This part goes on the inside of a beam joint in a gazebo. It must help the joint against sagging, since the bolts alone let it open at the bottom, and hide the nuts.

Datum: middle of the joint, x along the beam, z up. The cedar beam is 30 mm thick and 120 mm high, with edges rounded to 2 mm. Its two halves overlap from x = −72.5 to +72.5. Four nut flanges, 22 mm across, lie flush in the inner face at x ±45, z ±30. A 3 mm steel plate is buried mid-thickness out to x ±71.5; it has 24 mm square windows centred at (0, ±32) and (±42, 0). Beyond it the wood is solid.

Full snow bends the joint with about 240 N·m, tension below. The underside of the beam is our headroom line at 2,000 mm, so whatever hangs below counts against us. Outdoors; 12,000 a year.

Tension is at the bottom, so that is where the steel belongs. An L-section puts one leg under the beam and the other up its inner face, over the nuts. It is 1.5 mm mild steel, blanked, folded once and powder-coated. The inside radius of 1.5 mm fits within the beam's 2 mm edge.

The cap is 300 mm long, so it passes each end of the overlap by 77.5 mm into solid wood. Each end has four screws there: two in the face at x = 115, and two from below at x = 100 and 130. Those from below enter the middle of the 30 mm thickness, 15 mm from either face, which is three screw diameters. Two more screws at x = 0, z ±30 pass through the buried plate's windows and hold the tall leg flat.

All ten holes are 5.5 mm for 4.8 mm screws. The price is headroom: the leg hangs 1.5 mm below the wood and the screw heads 4 mm more.

CAD program (CadQuery, mm):

```python
"""Splice cap."""

import cadquery as cq

BEAM_H = 120
BEAM_T = 30
BOLT_ROWS = 60
SPLICE_CAP = 300
CAP_SCREW_X = 115
CAP_EDGE_X = (100, 130)
CAP_T = 1.5
SCREW_HOLE = 5.5
HANDS = {-1: "left", 1: "right"}
EDGE_SCREWS = [(s * x, 0) for s in HANDS for x in CAP_EDGE_X]

y, z = BEAM_T / 2, -BEAM_H / 2

# Sheet CAP_T thick; inside radii are CAP_T
part = (
    cq.Workplane("YZ")
    .workplane(offset=-SPLICE_CAP / 2)
    .polyline([
        (y, BEAM_H / 2),
        (y, z),
        (-BEAM_T / 2, z),
        (-BEAM_T / 2, z - CAP_T),
        (y + CAP_T, z - CAP_T),
        (y + CAP_T, BEAM_H / 2),
    ])
    .close()
    .extrude(SPLICE_CAP)
    .edges(cq.selectors.NearestToPointSelector((0, y, z)))
    .fillet(CAP_T)
    .edges(cq.selectors.NearestToPointSelector((0, y + CAP_T, z - CAP_T)))
    .fillet(2 * CAP_T)
)

cap_screws = (
    cq.Workplane("XZ", origin=(0, y, 0))
    .rarray(CAP_SCREW_X, BOLT_ROWS, 3, 2)
    .circle(SCREW_HOLE / 2)
    .extrude(-2 * CAP_T)
)
edge_screws = (
    cq.Workplane("XY", origin=(0, 0, z))
    .pushPoints(EDGE_SCREWS)
    .circle(SCREW_HOLE / 2)
    .extrude(-2 * CAP_T)
)

result = part.cut(cap_screws).cut(edge_screws)
```
